A 0.54 kg battery stands between two of these walls in a combat robot. In a head-on ram the robot stops at 184 m/s², so the pack leans on one wall with 100 N, spread over its width.

Take the wall's centre as datum, y up. Floor and lid lie at y = ±26.95. Rails stand at ±69.8 to either side, each with an upright slot 24 high and 5.3 wide at mid-height, 12.7 deep. The rails are slid on from the sides after the walls are stood up, and nothing else holds the walls.

Motor leads run along one rail in the top 12 mm under the lid. The battery's own leads cross the top near the middle, and a hand must grip the pack there to lift it out. Two are needed a year.

With nothing but slots to hold it, the wall gets tenons and no screws. I rout it from 4.8 mm polycarbonate, which slips into the 5.3 mm slots. The tenons are 14 mm high and enter 6 mm.

The full height of 53.9 mm stops 16 mm short of each rail. From there a tongue 28 mm high goes on to the rail, and the motor leads pass over it. The lower corners are cut back alike.

A notch 56 mm wide and 20 deep in the top edge gives room for fingers and battery leads. It makes the weakest section, 33.9 mm high. The pack's 100 N over a 139.6 mm span bends it with 1.75 N m, which gives 13 MPa, far below yield. Corners have a 2 mm radius, which a 3 mm cutter can reach.

The part in build123d (millimetres):

```python
"""Partition."""

from build123d import *

THICK = 12.7
THIN = 4.8
BOX_W = 165
SIDE_H = 63.5
BOX_H = SIDE_H - 2 * THIN
RAIL_Y = BOX_W / 2 - THICK  # inner faces of the rails
TENON_L, TENON_H, TONGUE_L, TONGUE_H, PARTITION_R = 6, 14, 16, 28, 2
PARTITION_PLAY = 0.4
NOTCH_Y, NOTCH_W, NOTCH_H = -1, 56, 20

with BuildPart() as partition:
    with BuildSketch() as outline:
        Rectangle(2 * (RAIL_Y - TONGUE_L), BOX_H)
        Rectangle(2 * RAIL_Y - PARTITION_PLAY, TONGUE_H)
        Rectangle(2 * (RAIL_Y + TENON_L), TENON_H)
        with Locations((NOTCH_Y, BOX_H / 2)):  # for the battery leads, and the fingers that lift the pack
            Rectangle(NOTCH_W, 2 * NOTCH_H, mode=Mode.SUBTRACT)
        fillet(outline.vertices(), PARTITION_R)
    extrude(amount=THIN)

result = partition.part
```
